Base of a 5 kg indoor robot; it carries every other unit. Datum: top face z = 0, x left, y rearward from the drive axle; mm.

- Sits inside a rim 240 × 370 outside, 2 thick, 25 deep, y −117 to 253, nose corners R50.
- Rivet holes 3.3, 10 below the top: nose x −31, 31, 63; sides y 20, 75; tail x ±102.
- M4 studs down: (±75 and ±91, ±20). Up: (±108, 14 and 162), (±30, −17), (±50, 122.5).
- M3 studs up: (0 and ±65, 15 and 65), (±67 and ±105, 79 and 145).
- Captive M3 nuts, holes 4.2: (±68, −106), (±98, 232).
- Castor: four M6 bolts, 48 square about (0, 215), with 150 N down there.
- Grommet holes 16: (±92, 46), (0, 215).
- One a year.

A flat top with many fixings and a rim to rivet to suggests one folded sheet. I use 2 mm aluminium 5052-H32, laser-cut and bent, which takes clinched studs and needs no die for a single piece.

Four flanges stiffen the sheet and lie against the rim's inner face. Those at the nose and sides are 20 mm deep. The tail flange is 25 mm, the rim's full depth. The flanges stop short of the corners, so no bend runs into another, and the sheet's own nose corners have a 44 mm radius to follow the rim.

The bends end 4 mm below the top, so rivets at 10 mm land on flat metal. The rivet holes lie close to the bends, so they are drilled after bending, which keeps them round and in place. The holes of the front captive nuts, 2.9 mm from the nose bend, and of the M4 studs at x ±108, 4 mm from the side bends, lie closer still. They are laser-cut at 3 mm and drilled to 4.2 and 4.0 mm after bending, before nuts and studs are pressed in. A 100 × 45 mm window takes weight out of the nose, clear of its fixings.

CAD program (FreeCAD, mm):

```python
"""Tray. Carries everything; its top face lies on z = 0, and its four flanges hang inside the rim."""

import math

import FreeCAD as App
import Part
from FreeCAD import Vector

ACRYLIC = 3
FRAME_T = 2
CLEAR = {2: 2.4, 3: 3.4, 4: 4.5, 6: 6.6}  # clearance holes, by thread
FRAME_L, FRAME_W, FRAME_H = 370, 240, 25
NOSE, NOSE_R = -117, 50
TAIL = NOSE + FRAME_L
FLANGE_H, NOSE_FLANGE_W, FLANGE_GAP = 20, 138, 4
RIVET_DROP, RIVET_HOLE = 10, 3.3  # the rivets stand clear of the flanges' bends
NOSE_RIVET_X = (-31, 31, 63)
SIDE_RIVET_Y, TAIL_RIVET_X = (20, 75), 102
WINDOW_W, WINDOW_L, WINDOW_Y = 100, 45, -68  # lightens the tray's nose
CLINCH_HOLE = 4.2
DECK_SCREWS = [(s * x, y) for x, y in ((68, -106), (98, 232)) for s in (1, -1)]  # the front pair keeps its clinch nuts off the edge
GROMMETS = [(s * 92, 46) for s in (1, -1)]
GROMMET_HOLE = 16
BRACKET_STUD_X = (75, 91)
BRACKET_STUD_Y = 20
BRACKET_STUDS = [(s * x, t * BRACKET_STUD_Y) for s in (1, -1) for x in BRACKET_STUD_X for t in (1, -1)]
POST_Y = 215
CASTOR_HOLES = 48
CASTOR_BOLTS = [(s * CASTOR_HOLES / 2, POST_Y + t * CASTOR_HOLES / 2) for s in (1, -1) for t in (1, -1)]
CANE_GROMMET = (0, POST_Y)
BOX_L = 176
CLEAT_X = 108
CLEAT_Y = 11
CLEAT_STUDS = [(s * CLEAT_X, y) for y in (ACRYLIC + CLEAT_Y, BOX_L - ACRYLIC - CLEAT_Y) for s in (1, -1)]
WING_Y = -17
TURRET_STUDS = [(s * 30, WING_Y) for s in (1, -1)]
BATTERY_Y = 122.5
STRAP_STUD_X = 50
STRAP_STUDS = [(s * STRAP_STUD_X, BATTERY_Y) for s in (1, -1)]
BOARD_INSET = 5
CONTROLLER_W, CONTROLLER_L, CONTROLLER_Y = 140, 60, 40
DRIVER_W, DRIVER_L, DRIVER_X, DRIVER_Y = 48, 76, 86, 112
CONTROLLER_HOLES = [(s * (CONTROLLER_W / 2 - BOARD_INSET), t * (CONTROLLER_L / 2 - BOARD_INSET)) for s in (1, 0, -1) for t in (1, -1)]
DRIVER_HOLES = [(s * (DRIVER_W / 2 - BOARD_INSET), t * (DRIVER_L / 2 - BOARD_INSET)) for s in (1, -1) for t in (1, -1)]
BOARD_STUDS = [(x, CONTROLLER_Y + y) for x, y in CONTROLLER_HOLES] + [(s * DRIVER_X + x, DRIVER_Y + y) for s in (1, -1) for x, y in DRIVER_HOLES]
SIDES = (1, -1)  # left, right


def angle_section(t, leg):
    """A flange that leaves a sheet's top face at the origin and bends down."""
    c = math.sqrt(0.5)
    top, bottom = Vector(0, 0, 0), Vector(0, 0, -t)
    outer, inner = Vector(2 * t, 0, -2 * t), Vector(t, 0, -2 * t)
    outer_end, inner_end = Vector(2 * t, 0, -leg), Vector(t, 0, -leg)
    edges = [
        Part.Arc(top, Vector(2 * t * c, 0, -2 * t + 2 * t * c), outer).toShape(),
        Part.LineSegment(outer, outer_end).toShape(),
        Part.LineSegment(outer_end, inner_end).toShape(),
        Part.LineSegment(inner_end, inner).toShape(),
        Part.Arc(inner, Vector(t * c, 0, -2 * t + t * c), bottom).toShape(),
        Part.LineSegment(bottom, top).toShape(),
    ]
    return Part.Face(Part.Wire(edges))


def rivet_places():
    """On the rim's outside, z pointing out of it; heights count from the tray's top."""
    spots = [((x, NOSE), (0, -1)) for x in NOSE_RIVET_X] + [((s * TAIL_RIVET_X, TAIL), (0, 1)) for s in SIDES]
    spots += [((s * FRAME_W / 2, y), (s, 0)) for s in SIDES for y in SIDE_RIVET_Y]
    return [App.Placement(Vector(*at, -RIVET_DROP), App.Rotation(Vector(0, 0, 1), Vector(*out, 0))) for at, out in spots]


inset = 3 * FRAME_T
half, front, rear = FRAME_W / 2 - inset, NOSE + inset, TAIL - inset
side_from, side_to = NOSE + NOSE_R + FLANGE_GAP, rear - FLANGE_GAP

top = Part.makeBox(2 * half, rear - front, FRAME_T, Vector(-half, front, -FRAME_T))
nose_corners = [e for e in top.Edges if e.CenterOfMass.y < front + 1 and abs(e.CenterOfMass.x) > half - 1]
top = top.makeFillet(NOSE_R - inset, nose_corners)
window = Part.makeBox(WINDOW_W, WINDOW_L, 3 * FRAME_T, Vector(-WINDOW_W / 2, WINDOW_Y - WINDOW_L / 2, -2 * FRAME_T))
window = window.makeFillet(10, [e for e in window.Edges if abs(e.Length - 3 * FRAME_T) < 0.001])

flanges = [((s * half, (side_from + side_to) / 2), (s, 0), side_to - side_from, FLANGE_H) for s in SIDES]
flanges += [((0, front), (0, -1), NOSE_FLANGE_W, FLANGE_H), ((0, rear), (0, 1), 2 * (half - FLANGE_GAP), FRAME_H)]
bends = []
for root, (u, v), length, depth in flanges:
    bend = angle_section(FRAME_T, depth).extrude(Vector(0, length, 0))
    bend.translate(Vector(0, -length / 2, 0))
    place = App.Placement(Vector(*root, 0), App.Rotation(Vector(0, 0, 1), math.degrees(math.atan2(v, u))))
    bends.append(bend.transformed(place.toMatrix()))
tray = top.multiFuse(bends).removeSplitter()

cuts = [window]
for d, places in (
    (4, BRACKET_STUDS + CLEAT_STUDS + TURRET_STUDS + STRAP_STUDS),
    (3, BOARD_STUDS),
    (CLINCH_HOLE, DECK_SCREWS),
    (GROMMET_HOLE, [*GROMMETS, CANE_GROMMET]),
    (CLEAR[6], CASTOR_BOLTS),
):
    cuts += [Part.makeCylinder(d / 2, 3 * FRAME_T, Vector(x, y, -2 * FRAME_T)) for x, y in places]
rivet = Part.makeCylinder(RIVET_HOLE / 2, 3 * FRAME_T, Vector(0, 0, -3 * FRAME_T))
cuts += [rivet.transformed(place.toMatrix()) for place in rivet_places()]

result = tray.cut(cuts).removeSplitter()
Part.show(result)
```
